A 190 kg spinning satellite must have its centre of mass on its spin axis. Standard weights, added where needed, bring it there.

1. Each weight sits on a deck, 448 mm from the axis, over two M5 threads 40 mm apart.
2. One weight should move the centre of mass by 0.5 to 1 mm.
3. Up to four are stacked on the same two screws.
4. Room for a stack: 40 mm across the line of the screws, 80 mm along it, 100 mm high on the aft deck. On the mid deck the harness crosses 39 mm up, so only one weight goes on each seat there.
5. It must not disturb the magnetometers on board.
6. Launch brings 8.5 g.
7. Eighteen are needed a year.

A shift of 0.5 mm takes 190 × 0.5 / 448 = 0.212 kg. The screws' heads take 5 of the 100 mm. Aluminium filling a quarter of the rest, 40 × 80 × 23.75, weighs 0.205 kg before its holes are drilled, so it just fails. Ordinary steel would disturb the magnetometers. Brass is dense, non-magnetic and cuts easily.

I mill a plain block, 30 × 70 × 20. Less its holes it weighs about 0.35 kg and moves the centre by 0.35 × 448 / 190 = 0.8 mm. Four stand 80 high, or 85 with the screws' heads. One stands 25 high with them, and clears the harness on the mid deck; two would not.

Both large faces are flat and the two 5.5 holes go straight through. Any number can then be stacked, and only the length of the screws changes. Counterbores would bury the heads but would serve only the top weight, so there are none.

CAD program (OpenSCAD, mm):

```openscad
// Balance weight.

$fn = 96;

CLEAR_M5 = 5.5;
WEIGHT = [30, 70, 20];
WEIGHT_SCREWS = 40;
eps = 0.01;

// Holes drilled down from a face at height z.
module drill(z, points, d, depth) {
    for (p = points)
        translate([p[0], p[1], z - depth - eps])
            cylinder(d = d, h = depth + 2 * eps);
}

module balance_weight() {
    difference() {
        translate([-WEIGHT[0] / 2, -WEIGHT[1] / 2, 0])
            cube(WEIGHT);
        drill(WEIGHT[2], [for (s = [-1, 1]) [0, s * WEIGHT_SCREWS / 2]], CLEAR_M5, WEIGHT[2]);
    }
}

balance_weight();
```
